In a manual sheet-metal shear, this part turns the swing of a hand lever into the stroke of the sheet clamp; 300 a year are needed, for an unheated, oily workshop. Measured forward from the rear face of the fixed beam, it turns in a PTFE-lined bush of 25 mm bore from 1 to 26 mm, sits in a lever hub of 25 mm bore from 29.1 to 52.6 mm, and takes the lever's radial M12 stud at 40.8 mm, whose 12 mm shank is plain up to 5 mm from the axis. Behind that face, sprung upward, lies a hardened pad 18 mm wide, 14.9 mm below the axis while the open lever rests on a pin, pointing left and 13.5 degrees up; within half a turn the pad must go down 8 mm, take 1.5 kN and stay there when the hand lets go, and a blade passes 25 mm behind the face.

The clamp needs 8 mm of stroke, yet must lock itself. A throw of 2 mm on a 42 mm round locks: with friction of 0.1 the pad holds back 0.1 x 21 = 2.1 mm of lever arm against 2. That round alone gives only 4 mm of stroke, so its low side is cut flat 14.5 mm from the axis, with noses of 6 mm radius. From the open position to the high point the stroke is then 23 - 14.9 = 8.1 mm.

The lever's hole is turned 11.5 degrees from the flat. With the lever on its pin the flat is then tilted by 2 degrees, and the sprung pad pushes on one nose, which keeps the lever down.

The part is turned from C45, the cam in offset jaws. The cam is induction hardened against the pad, and cam and journal are ground, the journal to 24.96 mm. The cross hole is plain for its first 8 mm and M12 beyond, so the stud's shank takes the bending and not its thread.

CAD program (CadQuery, mm):

```python
"""Eccentric. Along z, which points to the front; z = 0 is the cam's shoulder, and its throw points to +y."""

import cadquery as cq

BEAM_FRONT = -54
BAR_T = 20
BAR_FRONT = -25
BEAM_PAD_Y = BAR_FRONT - 0.2  # the beam's rear face, on which the cam's shoulder runs
CAM_D = 42
CAM_THROW, CAM_JOURNAL, CAM_PLAY = 2, 25, 0.04  # a throw under a twentieth of the diameter locks itself at a friction of 0.1, while the pad bears on the round
CAM_FLAT, CAM_NOSE_R = 14.5, 6  # from the journal's axis; the flat opens the clamp wide
CAM_REST = 2  # degrees by which the flat stands tilted, so that the springs keep the open lever on its pin
LEVER_LEAN = 13.5
LEVER_Y = BEAM_FRONT - 12
LEVER_STUD_D = 12
LEVER_HOLE, LEVER_HOLE_DEEP = LEVER_STUD_D + 0.1, 8  # the stud's plain shank reaches into the eccentric and takes the bending
CAM_CROSS = BEAM_PAD_Y - LEVER_Y
CAM_JOURNAL_L, CAM_ROOT_R, CAM_CHAMFER, CAM_CROSS_LEAN = CAM_CROSS + 11, 0.6, 1, CAM_REST - LEVER_LEAN


def cam():
    """A round that stands off the journal's axis, with a flat between two noses on its low side."""
    below_flat = cq.Workplane("XY").box(CAM_D, CAM_D, 3 * BAR_T).translate((0, -CAM_FLAT - CAM_D / 2, 0))
    return (
        cq.Workplane("XY")
        .center(0, CAM_THROW)
        .circle(CAM_D / 2)
        .extrude(-BAR_T)
        .cut(below_flat)
        .edges("|Z")
        .edges("<Y")
        .fillet(CAM_NOSE_R)
    )


def lever_hole(d, depth):
    return (
        cq.Workplane("YZ", origin=(-CAM_JOURNAL / 2, 0, CAM_CROSS))
        .circle(d / 2)
        .extrude(depth)
        .rotate((0, 0, 0), (0, 0, 1), CAM_CROSS_LEAN)
    )


journal = cq.Workplane("XY").circle((CAM_JOURNAL - CAM_PLAY) / 2).extrude(CAM_JOURNAL_L)

eccentric = (
    journal.union(cam())
    .edges(cq.selectors.NearestToPointSelector((0, 0, 0)))  # the journal's root
    .fillet(CAM_ROOT_R)
    .faces("<Z or >Z")
    .edges()
    .chamfer(CAM_CHAMFER)
    .cut(lever_hole(LEVER_STUD_D, CAM_JOURNAL))
    .cut(lever_hole(LEVER_HOLE, LEVER_HOLE_DEEP))
)

result = eccentric
```
